Two starter batteries stand end to end on the saw's deck, and they need something to locate them. Each is 242 by 175 mm at the base, weighs 15 kg, and has a 2 mm bevel round its bottom edge. A clamp bar over the top holds them down; its two 8 mm rods stand 258 mm either side of the tray's middle, on the long centreline. The steel deck ends 42 mm outboard of that centreline.

Your part only has to stop the batteries from sliding, on a vibrating machine and on a trailer: take 1 g sideways, about 300 N for the pair. Rain and slurry will get in and must get out again. The batteries should lift out without much height. 120 a year.

A shallow pan does this: one 3 mm S235 sheet, laser cut, with four walls folded up on the brake and the floor welded to the deck, whose edge it overhangs by about 50 mm.

Inside it measures 486 by 177 mm. The pair is 484 mm long and 175 wide, so it drops in with about 1 mm of play all round. Outside it is 492 mm long, which leaves 8 mm to each clamp rod.

The walls are 26 mm high over all, 23 above the floor. That is enough against sliding, since the clamp bar prevents tipping, and a battery needs only a short lift to come out. The folds have a 3 mm inside radius, which the batteries' bevelled edges clear.

The corners are left unwelded. The walls stop 0.5 mm apart, with a larger opening at the foot of each corner, so water drains and there is no seam to grind.

The part in CadQuery (millimetres):

```python
"""Battery tray."""

import cadquery as cq

CORNER_GAP = 0.5  # between the folded walls of a tray
TRAY = (492, 183, 26)
TRAY_T = 3


def wall(across, along, height, t, short):
    """The floor from the middle out to +x, with the wall folded up at its end."""
    x = across / 2
    folded = (
        cq.Workplane("XZ")
        .moveTo(0, 0)
        .lineTo(x - 2 * t, 0)
        .tangentArcPoint((x, 2 * t), relative=False)
        .lineTo(x, height)
        .lineTo(x - t, height)
        .lineTo(x - t, 2 * t)
        .tangentArcPoint((x - 2 * t, t), relative=False)
        .lineTo(0, t)
        .close()
        .extrude(along / 2 - 2 * t, both=True)
    )
    upper = (
        cq.Workplane("XY")
        .box(t, along - 2 * short, height - 3 * t, centered=(False, True, False))
        .translate((x - t, 0, 3 * t))
    )
    return folded.union(upper)


def pan(length, width, height, t):
    """A sheet with four walls folded up at an inner radius of one thickness; the walls all but meet in the corners."""
    end = wall(length, width, height, t, 0)
    side = wall(width, length, height, t, t + CORNER_GAP)
    return (
        end.union(end.rotate((0, 0, 0), (0, 0, 1), 180))
        .union(side.rotate((0, 0, 0), (0, 0, 1), 90))
        .union(side.rotate((0, 0, 0), (0, 0, 1), 270))
    )


result = pan(*TRAY, TRAY_T)
```
